In a take-out robot, belt rollers and a cylinder's eye sit on fixed pins of 12 mm diameter, and each needs a 3 mm gap kept between itself and the wall or washer beside it. At the rollers the neighbour is a sealed ball bearing of 12 x 28 x 8 mm, flush with the roller's end, whose still inner ring measures 17 mm across its face and whose turning parts begin just outside that. Side forces are small, the air carries oil mist, and 1440 pieces are needed a year.

The ring may touch only the part of the bearing that stands still. With an outside diameter of 16.5 mm it stays within the 17 mm face of the inner ring, and the seal and outer ring turn freely beside it.

The bore is 12.2 mm. That slides over a 12 mm pin by hand during assembly, and the ring still cannot slip sideways far enough to matter: 0.1 mm off centre brings its edge to 8.35 mm radius, inside 8.5 mm.

Its length is the gap, 3 mm. Both faces are flat, so it can go on either way round.

At 1440 a year this is bar work for an automatic lathe, drilled, faced and parted off in one pass. Free-cutting steel 11SMnPb30 gives short chips and clean faces, and the low load asks for nothing stronger. Blackening protects it well enough in oily air and adds almost no thickness.

The part in build123d (millimetres):

```python
"""Spacer ring."""

from build123d import *

RING = 3


def outline(corners, plane=Plane.XY):
    """A sketch through corners (u, v) or (u, v, radius)."""
    with BuildSketch(plane) as sketch:
        turn = sum(a[0] * b[1] - b[0] * a[1] for a, b in zip(corners, corners[1:] + corners[:1]))
        Polygon(*[c[:2] for c in corners[:: 1 if turn > 0 else -1]], align=None)
        for corner in corners:
            if len(corner) > 2 and corner[2]:
                fillet(sketch.vertices().sort_by_distance((*corner[:2], 0))[0], corner[2])
    return sketch.sketch


def rounded(u0, u1, v0, v1, r=0):
    return [(u0, v0, r), (u1, v0, r), (u1, v1, r), (u0, v1, r)]


def turned(profile):
    """A profile of (radius, z), revolved about z."""
    revolve(outline(profile, Plane.XZ), Axis.Z)


outer = 16.5
bore = 12.2
length = RING
edge = 0.0

a, b = bore / 2, outer / 2
with BuildPart() as part:
    turned([(a, 0), (b - edge, 0), (b, edge), (b, length - edge), (b - edge, length), (a, length)] if edge else rounded(a, b, 0, length))

result = part.part
```
